A couch is raised by two cranks, each a horizontal steel tube of 50 mm diameter that turns by about 85°. This part is fixed to the tube and carries the couch's top on a pin 225 mm from the tube's axis. The pin is a bought shoulder bolt, 16 mm in diameter, with an M12 thread 18 mm long below its shoulder, and it must be locked from the far side. The plate that hangs on the pin runs parallel, 3 mm away, so nothing may stand out on that face. With a patient sitting off centre, one pin carries up to 1.5 kN square to the arm. 120 are needed a year.

One face has to be flat and the load acts in a plane parallel to it, close beside the arm, so a laser-cut plate does everything. It is 10 mm S355. A 50.4 mm hole slips over the tube for welding all round, inside an eye of 36 mm radius. The pin's end has a radius of 20 mm, and straight tangents join the two.

The arm is thus widest where it bends most. At 40 mm from the tube's axis it is 66 mm wide, and 1.5 kN x 185 mm / 7,370 mm³ gives 38 MPa. The plate on the pin is 10 mm thick too, so the load acts 13 mm beside the arm's middle and twists it by 19.5 N m. That adds about 10 MPa of shear, which is little for a steel that yields at 355 MPa.

The pin's hole is tapped M12 right through. The bolt's 18 mm thread then comes out on the far side, where a thin jam nut locks it. A plain hole would need a full nut to carry the bolt's tension.

CAD program (FreeCAD, mm):

```python
"""Crank arm."""

import math
import FreeCAD as App
import Part
from FreeCAD import Vector

PLATE = 10  # the arm's thickness
PIVOT_THREAD = 12
CRANK_D = 50
CRANK_EYE = 36
ARM_L = 225


def polar(length, angle, about=(0, 0)):
    return Vector(about[0] + length * math.cos(math.radians(angle)), about[1] + length * math.sin(math.radians(angle)), 0)


def slant(a, b):
    return math.degrees(math.atan2(b[1] - a[1], b[0] - a[0]))


def tangent_hull(a, ra, b, rb):
    """Two circles and the straight flanks between them, as a face."""
    lean = math.degrees(math.acos((ra - rb) / math.dist(a, b)))
    way = slant(a, b)
    a_left, a_right = polar(ra, way + lean, a), polar(ra, way - lean, a)
    b_right, b_left = polar(rb, way - lean, b), polar(rb, way + lean, b)
    edges = [
        Part.Arc(a_left, polar(ra, way + 180, a), a_right).toShape(),
        Part.LineSegment(a_right, b_right).toShape(),
        Part.Arc(b_right, polar(rb, way, b), b_left).toShape(),
        Part.LineSegment(b_left, a_left).toShape(),
    ]
    return Part.Face(Part.Wire(edges))


length = ARM_L
radii = (CRANK_EYE, 20)
holes = (CRANK_D + 0.4, PIVOT_THREAD)
thick = PLATE

profile = tangent_hull((0, 0), radii[0], (length, 0), radii[1])
profile.translate(Vector(0, 0, -thick / 2))
link = profile.extrude(Vector(0, 0, thick))

for diameter, x in zip(holes, (0, length)):
    link = link.cut(Part.makeCylinder(diameter / 2, thick + 2, Vector(x, 0, -thick / 2 - 1)))

result = link
Part.show(result)
```
